Bottom half of a 36 g toy quadcopter's hull; 100,000 a year. Datum: hull centre, ground z 0, nose −x; millimetres.

- Upper shell: meets at z 17; 1.4 x 5 screws from above at the pivots.
- Four arms pivot at (±23.5, ±20.2): 6.2 wide, 4.2 deep about z 17, eyes 7.2, bores 5.0 below z 17 and 3.2 above z 18.1, with a 5.2 recess between. They fold 120° from 62° off the long axis.
- Sprung arm noses, radius 0.7, 0.4 off-centre toward the fold, 5 to 8 N, click open and at 120° (front) or 108° (rear).
- Battery: 19.8 wide, z 9.3 to 19.55, slides in from the tail to x −12.
- Circuit board: underside z 21.3, 1.6 holes at (±7, ±11.6).
- Nose bezel: oval neck 11 x 10 at (−31.5, 0, 16.7), 14° down; ears 12.8 across, 2.15 to 3.2 behind its face, keep it from pulling out.
- 3 mm lamps shine down, 8.4 inboard of each pivot.
- Radio module, 0.7 W, on the floor at x −19.

Falls 1.5 m. No slides.

Everything in the craft hangs on this piece, so I mould it in ABS, which takes thread-forming screws, with the sprue in the middle of the floor.

Each pivot is a 3.0 post rising from a 4.8 collar, which leaves both bores 0.2 of play. The collar is also the cam, with two vee notches. The open notch lies 2° beyond the stop, so the sprung nose keeps pressing the arm on the lug's wall. The lugs leave 4.4 for the 4.2 beam. The post tops stand at z 19.6 and take the screw's clamp, so the arm stays free.

The battery runs between fences 20.2 apart, under six lips at z 19.85. Openings in the belly let the mould reach the lips without slides. A 13 wide notch at the tail gives the thumb a way to the pack. The board sits on two pegs and two screw posts. Six slots in the 1.0 floor cool the radio module.

CAD program (CadQuery, mm):

```python
"""Lower shell."""

import math
import cadquery as cq

PIVOT_X, PIVOT_Y = 23.5, 20.2
ARM_ANGLE = 62
FOLD = 120
REAR_STOWED = 108  # a rear arm clicks in here, where the front blade lies between its hub and the hull
SEAM = 17.0  # height of the joint between the shells, and between the halves of an arm
WALL, THIN, DRAFT, PLAY, CLEAR, LEAD_IN = 1.1, 1.0, 0.6, 0.1, 0.15, 0.3
NOSE, NOSE_CORNER, CHEEK, CHEEK_ROUND = (-30.1, 0), (-29.9, 7.7), (-25.5, 13.0), (-22.4, 14.2)
FLANK_FRONT, FLANK_REAR, TAIL_ROUND, TAIL_CORNER, TAIL = (-19.0, 14.6), (16.0, 14.6), (22.2, 13.4), (27.0, 9.5), (28.8, 0)
CHEEK_MIDDLE = (-27.7, 10.35)
BOWL = {NOSE_CORNER: (-28.7, 7.4), CHEEK_MIDDLE: (-27.2, 10.05), CHEEK: (-25.1, 12.2), CHEEK_ROUND: (-22.2, 13.85)}
FLANK_DRAFT = 0.8
BELLY, FLOOR = 8.3, 9.3
TRAY = [(SEAM, 0, 0, 0, 0), (14.6, 0.1, 0.3, 0.1, 0.5), (12.3, 0.3, 1.0, 0.2, 0.9), (10.3, 0.9, 2.2, 0.3, 1), (8.9, 2.0, 3.8, 0.5, 1), (BELLY, 3.3, 5.4, 0.7, 1)]
TRAY_ROOM = [(17.5, 1.05, 1.1, 1.1, 0), (14.8, 1.15, 1.4, 1.2, 0.5), (12.6, 1.35, 2.1, 1.3, 0.9), (10.8, 1.85, 3.2, 1.4, 1), (9.7, 2.75, 4.6, 1.6, 1), (FLOOR, 3.8, 5.8, 1.8, 1)]
FACE_X = -31.5
FACE_Z = 16.7
FACE_TILT = 14
FACE_FULL = 2.3
CHIN = [(-30.35, FACE_TILT, 7.45, -6.2, FACE_FULL), (-29.5, FACE_TILT, 8.2, -6.6, FACE_FULL), (-27.5, FACE_TILT, 9.0, -7.3, FACE_FULL)]
NECK_W, NECK_H, NECK_DEPTH = 11.0, 10.0, 3.2
EAR_SPAN = 12.8
EAR_FROM = 2.15
EAR_LOW = -2.0
LUG_ANGLE, LUG_R, LUG_DEPTH, LUG_FLAT, LUG_LENGTH, LUG_WALL, LUG_BLEND = 59, 4.75, 4.9, 1.1, 10.5, 1.05, 0.55
BEAM_W, BEAM_HALF, EYE_R = 6.2, 2.1, 3.6  # the arm's beam: its width, half its depth, and the radius of its eye
WINDOW_HALF = BEAM_HALF + PLAY
POST_D = 3.0
POST_SEAT_D = 4.8
POST_PILOT = 0.4
PILOT_D = 1.1
PILOT_DEPTH = 4.8
LAMP_IN = 8.4
LAMP_D = 3.0
LAMP_FLANGE_D = 3.8
LAMP_COLLAR_D, LAMP_MOUTH, LAMP_SEAT = 5.2, 10.6, 14.6
CAM_D, CAM_TOP, CAM_SEAT_D, CAM_DRAFT = 4.8, SEAM + 0.45, 6.0, 0.01  # the cam is this share larger at its foot and smaller at its top
NOTCH_SEAT, NOTCH_PAST = 2.35, 2  # where the nose's centre bottoms in a notch; degrees by which a notch lies beyond its stop
HOLD_FLANK, HOLD_CREST, STOW_FLANK, STOW_CREST = 31, 0.4, 26, 1.2  # slope and crest radius of the flanks that resist folding and opening
DETENT_Y = 0.4
DETENT_NOSE_R = 0.7
CELL_L = 29.0
CELL_T = 7.5
CELL_X = -10.6
PACK_W = 19.8
PACK_FRONT = -12.0
PACK_LOW = FLOOR
LID_T = 1.15
BULKHEAD_X = CELL_X + CELL_L + 0.5
PACK_RIM = PACK_LOW + THIN + CELL_T + 0.6  # with room for the pouch to swell
PACK_TOP = PACK_RIM + LID_T
BAY_W = PACK_W + 0.4
RAIL_H = 3.0
FENCE_FRONT, FENCE_BACK = -17.0, 23.3  # walls that keep the leads out of the bay
LIP_W, LIP_REACH, LIP_BACK_X, LIP_Z = 1.4, 1.0, 21.8, PACK_TOP + 0.3  # lips that keep the pack off the board
THUMB_X = 17.5
THUMB_W = 13.0
BOARD_Z = 21.3
BOARD_T = 0.8
BOARD_POST_X, BOARD_POST_Y, BOARD_POST_D, BOARD_PEG_D = 7.0, 11.6, 2.9, 1.3
VENT_X, VENT_W, VENTS = -18.0, 1.0, ((4.5, 9.0), (6.5, 9.0), (8.5, 6.0))  # each slot's y and length
FACE = cq.Plane((FACE_X, 0, FACE_Z), (0, 1, 0), (math.cos(math.radians(FACE_TILT)), 0, math.sin(math.radians(FACE_TILT))))
ON_LUG = cq.Location((PIVOT_X, PIVOT_Y, 0), (0, 0, 1), LUG_ANGLE)
ON_ARM = cq.Location((PIVOT_X, PIVOT_Y, 0), (0, 0, 1), ARM_ANGLE)
AT_LAMP = ON_LUG * cq.Location((-LAMP_IN, 0, 0))
BOARD_SCREWS = [(-BOARD_POST_X, BOARD_POST_Y), (BOARD_POST_X, -BOARD_POST_Y)]
BOARD_PEGS = [(x, -y) for x, y in BOARD_SCREWS]
LIPS = BOARD_SCREWS + BOARD_PEGS + [(LIP_BACK_X, way * BOARD_POST_Y) for way in (1, -1)]


def polar(r, degrees):
    return r * math.cos(math.radians(degrees)), r * math.sin(math.radians(degrees))


def spun(point, degrees):
    """A point of the plane, turned about the origin."""
    p, (c, s) = cq.Vector(point), polar(1, degrees)
    return p.x * c - p.y * s, p.x * s + p.y * c


def block(x0, x1, y0, y1, z0, z1):
    return cq.Workplane("XY").box(x1 - x0, y1 - y0, z1 - z0, centered=False).translate((x0, y0, z0))


def turned(*outline):
    """A body of revolution about z, from its (radius, height) corners."""
    return cq.Workplane("XZ").polyline(outline).close().revolve(360, (0, 0), (0, 1))


def at_corners(shape, place=ON_LUG, front=None):
    """A feature of the right rear corner, at all four corners of the hull; front, if those differ."""
    right = [shape.val().moved(place), (front or shape).val().moved(place).mirror("YZ")]
    return cq.Workplane("XY").newObject(right + [s.mirror("XZ") for s in right])


def plan(z, side=0.0, nose=0.0, tail=0.0, bowl=0.0):
    """The hull's outline at height z, drawn in at the flanks, the nose and the tail."""
    def at(p, way):
        p = [u + bowl * (v - u) for u, v in zip(p, BOWL.get(p, p))]
        return cq.Vector(p[0] * (1 + nose / NOSE[0] if p[0] < 0 else 1 - tail / TAIL[0]), way * p[1] * (1 - side / FLANK_REAR[1]), z)
    runs = [(NOSE_CORNER, CHEEK_MIDDLE, CHEEK) if bowl else (NOSE_CORNER, CHEEK), (CHEEK, CHEEK_ROUND, FLANK_FRONT), (FLANK_FRONT, FLANK_REAR), (FLANK_REAR, TAIL_ROUND, TAIL_CORNER)]
    runs = ([[at(p, 1) for p in run] for run in runs] + [[at(TAIL_CORNER, 1), at(TAIL, 1), at(TAIL_CORNER, -1)]]
            + [[at(p, -1) for p in run[::-1]] for run in runs[::-1]] + [[at(NOSE_CORNER, -1), at(NOSE, 1), at(NOSE_CORNER, 1)]])
    return cq.Wire.assembleEdges([cq.Edge.makeLine(*run) if len(run) == 2 else cq.Edge.makeThreePointArc(*run) for run in runs])


def arch(half_width, height, full):
    """Half of a full oval, from one end of its width over its top to the other."""
    turns = [k * math.pi / 12 for k in range(13)]
    radii = [(abs(math.cos(t)) ** full + math.sin(t) ** full) ** (-1 / full) if 0 < k < 12 else 1 for k, t in enumerate(turns)]
    points = [cq.Vector(half_width * r * math.cos(t), height * r * math.sin(t), 0) for r, t in zip(radii, turns)]
    return cq.Edge.makeSpline(points, tangents=[cq.Vector(0, height, 0), cq.Vector(0, -height, 0)], parameters=list(range(13)))


def snout(rows):
    """The flare from the oval face back into the hull, above or below the seam."""
    sections = []
    for x, tilt, half_width, height, full in rows:
        lean = cq.Plane((x, 0, SEAM), (0, 1, 0), (polar(1, tilt)[0], 0, polar(1, tilt)[1]))
        base = cq.Edge.makeLine(cq.Vector(-half_width, 0, 0), cq.Vector(half_width, 0, 0))
        sections.append(cq.Wire.assembleEdges([arch(half_width, height, full), base]).moved(cq.Location(lean)))
    root = cq.Solid.extrudeLinear(sections[-1], [], cq.Vector(WALL, 0, 0))
    return cq.Workplane(obj=cq.Solid.makeLoft(sections)).union(root)


def tray(rows):
    return cq.Workplane(obj=cq.Solid.makeLoft([plan(*row) for row in rows]))


def lug(wall=0.0):
    """A domed lug below the seam, or the room in it. It points along +x from the hull."""
    r, top, rim = LUG_R - wall, wall - LUG_DEPTH, wall / 4 - WINDOW_HALF
    shoulder = (r - (wall - rim) * math.tan(math.radians(FLANK_DRAFT)), rim)
    outline = (
        cq.Workplane("YZ", origin=(0, 0, SEAM))
        .moveTo(0, top)
        .lineTo(LUG_FLAT, top)
        .tangentArcPoint(shoulder, relative=False)
        .lineTo(r, wall)
        .lineTo(0, wall)
        .close()
    )
    half = cq.Face.makeFromWires(outline.val())
    side = cq.Workplane(obj=cq.Solid.extrudeLinear(half, cq.Vector(wall / 2 - LUG_LENGTH, 0, 0)))
    dome = cq.Solid.revolve(half, 180, cq.Vector(0, 0, 0), cq.Vector(0, 0, -1))
    return side.union(side.mirror("XZ")).union(dome)


def lug_root(edge):
    """Whether a lug meets the hull in this edge, off the seam."""
    middle, box = edge.Center(), edge.BoundingBox()
    within_hull = max(-box.ymin, box.ymax) < FLANK_REAR[1] + 0.1 and box.zmin > SEAM - LUG_DEPTH - 0.1
    return within_hull and abs(middle.y) > 10 and middle.z < SEAM - 0.01


def lug_window():
    """What the beam sweeps about the pivot between its two stops, and the room in which its eye turns."""
    reach, side = LUG_R + 3.2, BEAM_W / 2 + 0.02
    return (
        cq.Workplane("XY", origin=(0, 0, SEAM))
        .polyline([(0, -side), (reach, -side), (reach, reach / 2), (reach / 2, reach), spun((reach, side), FOLD), spun((0, side), FOLD)])
        .close()
        .extrude(WINDOW_HALF, both=True)
        .moveTo(0, 0)
        .circle(EYE_R + CLEAR)
        .extrude(WINDOW_HALF, both=True)
    )


def screw_pilot():
    """The cored hole that a 1.4 mm thread-forming screw bites into, below z = 0."""
    r = PILOT_D / 2
    return turned((0, 0), (0, -PILOT_DEPTH), (r - 0.03, -PILOT_DEPTH), (r + 0.02, -LEAD_IN), (r + 0.15, 0))


def detent_cam(stowed):
    """The collar round a post, with a vee notch for the open arm and another at this angle for the folded one."""
    flanks = [(cq.Vector(NOTCH_SEAT, DETENT_Y) - cq.Vector(polar(DETENT_NOSE_R, -slope)), cq.Vector(polar(CAM_D, math.copysign(90, slope) - slope))) for slope in (HOLD_FLANK, -STOW_FLANK)]
    (touch, way), (other, other_way) = flanks
    apex = touch + way * ((other - touch).cross(other_way).z / way.cross(other_way).z)
    section = cq.Sketch().circle(CAM_D / 2)
    for angle in (-NOTCH_PAST, stowed):
        vee = [spun(p, angle) for p in (apex, apex + other_way, apex + way, apex)]
        section = section.reset().polygon(vee, mode="s")
        for (_, along), crest in zip(flanks, (HOLD_CREST, STOW_CREST)):
            corner = cq.selectors.NearestToPointSelector(spun(apex + along.normalized(), angle))
            section = section.reset().vertices(corner).fillet(crest)
    outline = section.reset().faces().val().outerWire()
    ends = [outline.scale(size).moved(cq.Location((0, 0, z))) for z, size in ((SEAM - WINDOW_HALF, 1 + CAM_DRAFT), (CAM_TOP, 1 - CAM_DRAFT))]
    return cq.Workplane(obj=cq.Solid.makeLoft(ends, True)).faces(">Z").edges().chamfer(LEAD_IN)


def lip_window(x, y):
    """The way by which the mould reaches a lip from the belly."""
    side = math.copysign(1, y)
    sections = []
    for z, wider, deeper in ((BELLY - PLAY, 0.6, CLEAR), (LIP_Z, PLAY, 0)):
        inside, outside = BAY_W / 2 - LIP_REACH - wider, BAY_W / 2 + deeper
        middle = (x, side * (inside + outside) / 2, z)
        sections.append(cq.Workplane("XY", origin=middle).rect(LIP_W + 2 * wider, outside - inside).val())
    return cq.Workplane(obj=cq.Solid.makeLoft(sections))


seat, post_top, post_r, lamp_r = SEAM - WINDOW_HALF, SEAM + WINDOW_HALF + POST_PILOT, POST_D / 2, LAMP_D / 2
collar_r = LAMP_COLLAR_D / 2
collar = turned((0, BELLY), (collar_r + 0.07, BELLY), (collar_r - 0.02, LAMP_SEAT), (0, LAMP_SEAT))

shell = tray(TRAY).union(snout(CHIN)).union(at_corners(lug()))
shell = shell.edges().filter(lug_root).fillet(LUG_BLEND)
shell = shell.cut(tray(TRAY_ROOM).cut(at_corners(collar, AT_LAMP)))
shell = shell.cut(at_corners(lug(LUG_WALL).cut(collar.translate((-LAMP_IN, 0, 0)))))
shell = shell.cut(at_corners(lug_window(), ON_ARM))

# pivot posts with their detent cams
root = SEAM - LUG_DEPTH + 0.7
post = turned((0, root), (POST_SEAT_D / 2, root), (CAM_SEAT_D / 2 + 0.03, root + 0.5), (CAM_SEAT_D / 2, seat), (post_r + 0.05, seat),
              (post_r, post_top - 0.2), (post_r - 0.2, post_top), (0, post_top))
shell = shell.union(at_corners(post))
shell = shell.union(at_corners(detent_cam(REAR_STOWED), ON_ARM, front=detent_cam(FOLD + NOTCH_PAST)))
shell = shell.cut(at_corners(screw_pilot().translate((0, 0, post_top))))

# lamp collars
shell = shell.union(at_corners(turned((0, LAMP_MOUTH), (collar_r - 0.05, LAMP_MOUTH), (collar_r + 0.05, LAMP_SEAT - 1), (0, LAMP_SEAT - 1)), AT_LAMP))
lamp = turned((0, BELLY - 1), (lamp_r + CLEAR, BELLY - 1), (lamp_r + PLAY, LAMP_SEAT - 2), (lamp_r + PLAY, LAMP_SEAT - LEAD_IN), (lamp_r + 0.2, LAMP_SEAT),
              (LAMP_FLANGE_D / 2 + 0.2, LAMP_SEAT), (LAMP_FLANGE_D / 2 + 0.2, SEAM - 1), (0, SEAM - 1))
shell = shell.cut(at_corners(lamp, AT_LAMP))

# seat of the bezel's neck and ears
shell = shell.cut(cq.Workplane(FACE).ellipse(NECK_W / 2 + PLAY, NECK_H / 2 + PLAY).extrude(NECK_DEPTH + 1.35 + PLAY))
ears = block(-EAR_SPAN / 2 - CLEAR, EAR_SPAN / 2 + CLEAR, EAR_LOW - CLEAR, 2, EAR_FROM - CLEAR, NECK_DEPTH + 1.1)
shell = shell.cut(ears.val().moved(cq.Location(FACE)))

# battery bay: its mouth, a notch in the floor for the thumb, rails and stops, and fences up to the board beside the leads
shell = shell.cut(block(BULKHEAD_X, TAIL[0] + 1, -BAY_W / 2, BAY_W / 2, FLOOR, SEAM))
shell = shell.cut(block(THUMB_X, THUMB_X + TAIL[0], -THUMB_W / 2, THUMB_W / 2, BELLY - 1, BELLY + 2).edges("|Z").fillet(4))
rail = block(-BOARD_POST_X, BOARD_POST_X, BAY_W / 2, BAY_W / 2 + THIN, FLOOR - 0.4, FLOOR + RAIL_H)
stop = block(PACK_FRONT - THIN, PACK_FRONT, BAY_W / 2 + LEAD_IN - 1.6, BAY_W / 2 + LEAD_IN, FLOOR - 0.4, FLOOR + RAIL_H)
for part in (rail, stop):
    shell = shell.union(part).union(part.mirror("XZ"))
fence_h = BOARD_Z - FLOOR + 0.2
spread = 2 * fence_h * math.tan(math.radians(DRAFT))
for x0, x1 in ((FENCE_FRONT, THIN - BOARD_POST_X), (BOARD_POST_X - THIN, FENCE_BACK)):
    fence = (
        cq.Workplane("XY", origin=((x0 + x1) / 2, (BAY_W + THIN) / 2, FLOOR - 0.2))
        .rect(x1 - x0 + spread, THIN + spread)
        .extrude(fence_h, taper=DRAFT)
    )
    shell = shell.union(fence).union(fence.mirror("XZ"))

# board posts, each tied to the wall by a web that also locates the upper shell
board_post = turned((0, FLOOR), (BOARD_POST_D / 2 + 0.13, FLOOR), (BOARD_POST_D / 2, BOARD_Z), (0, BOARD_Z))
wall, lip = FLANK_REAR[1] - 0.7, FLANK_REAR[1] - WALL - CLEAR
web = [(BOARD_POST_Y, FLOOR), (wall - 1.1, FLOOR + 0.5), (wall, FLOOR + 3), (wall, SEAM), (lip, SEAM), (lip, SEAM + 0.9), (lip - 0.4, SEAM + 1.4), (BOARD_POST_Y, SEAM + 1.4)]
for x, y in BOARD_SCREWS + BOARD_PEGS:
    shell = shell.union(board_post.translate((x, y, 0)))
    outline = (
        cq.Workplane("YZ", origin=(x, 0, 0))
        .polyline([(math.copysign(u, y), z) for u, z in web])
        .close()
        .extrude(THIN, both=True)
    )
    drafted = cq.Workplane("XY", origin=(x, y, FLOOR)).rect(THIN + PLAY, 2 * BOARD_POST_Y).extrude(BOARD_Z - FLOOR, taper=DRAFT)
    shell = shell.union(outline.intersect(drafted))

# lips over the pack
for x, y in LIPS:
    shell = shell.cut(lip_window(x, y))
    shell = shell.union(
        cq.Workplane("XZ", origin=(x, math.copysign(BAY_W / 2 - LIP_REACH, y), LIP_Z))
        .polyline([(-LIP_W / 2, 0), (LIP_W / 2 - LEAD_IN, 0), (LIP_W / 2, LEAD_IN), (LIP_W / 2, WALL), (-LIP_W / 2, WALL)])
        .close()
        .extrude(-math.copysign(LIP_REACH + LEAD_IN, y))
    )
peg = turned((0, 0), (BOARD_PEG_D / 2, 0), (BOARD_PEG_D / 2, BOARD_T), (BOARD_PEG_D / 2 - 0.2, BOARD_T + 0.4), (0, BOARD_T + 0.4))
for x, y in BOARD_PEGS:
    shell = shell.union(peg.translate((x, y, BOARD_Z)))
for x, y in BOARD_SCREWS:
    shell = shell.cut(screw_pilot().translate((x, y, BOARD_Z)))

# vents under the Wi-Fi module, whose warm air leaves by the lugs' windows and the tail
for y, length in VENTS:
    shell = shell.cut(
        cq.Workplane("XY", origin=(0, 0, BELLY - 1))
        .pushPoints([(VENT_X, y), (VENT_X, -y)])
        .slot2D(length, VENT_W)
        .extrude(3)
    )

result = shell
```
